When a circuit breaker's closing springs are charged, a roller on their shaft tries to move up, and this part holds it until someone presses the closing button. It swings on a fixed post of 15.88 mm bar, which is the datum.

The roller is 24 mm in diameter, hardened, with its top exactly 220 mm below the post's centre. It pushes up with about 540 N, and 6 mm of its width lies under the part. The button's rod, 8 mm thick, pushes from the front at 104 mm below the post and travels 6 mm at most. A light coil spring, 12 mm in diameter, returns the part from the rear at the same height. A 6 mm peg, fixed in the part 55 mm below the post, works a neighbouring lever whose face is 8 mm from the part's left face. One per breaker, 600 a year.

The roller stands straight below the pivot, so a strut between the two carries the load without turning. The latch therefore needs no hook: its square lower end simply stands on the roller.

It is laser cut from 6.35 mm 42CrMo4, hardened and blackened. The roller's line contact gives about 520 MPa, too much for soft steel over years of use. As a column, 12 × 6.35 mm and 220 mm long, it buckles only near 11 kN.

The 12 mm width also sets the release. The end must move 6 mm before its corner passes the roller's centre, which is 6 × 104/220 = 2.8 mm at the button. The rod's 6 mm leaves a margin, and a slight touch won't fire it.

Round the post there is a 32 mm eye, with 8 mm of metal about the bore. An 8 mm long tang on the rear edge centres the return spring, and the peg is pressed into a hole reamed 0.02 mm under size.

The model, in CadQuery:

```python
"""Closing latch."""

import cadquery as cq

CRANK = 6.35
TIGHT = 0.02
CLOSE_Z = 456
CAM_AXIS = (-205, 328)
CLOSE_AXIS = (-177, 560)
POST_D = 16
CLOSING_ROLLER = (24, 15)
INTERLOCK_PEG = (0, -55)

length = CLOSE_AXIS[1] - CAM_AXIS[1] - CLOSING_ROLLER[0] / 2

latch = (
    cq.Workplane("XY")
    .moveTo(0, -length / 2)
    .rect(12, length)
    .extrude(CRANK)
    .moveTo(0, 0)
    .circle(32 / 2)
    .extrude(CRANK)
    # Tang at the latch's rear edge, for its return spring
    .moveTo(6 + 8 / 2, CLOSE_Z - CLOSE_AXIS[1])
    .rect(8, 4)
    .extrude(CRANK)
    .pushPoints([INTERLOCK_PEG])
    .circle((6 - TIGHT) / 2)
    .cutBlind(CRANK)
    .pushPoints([(0, 0)])
    .circle(POST_D / 2)
    .cutBlind(CRANK)
)

result = latch
```
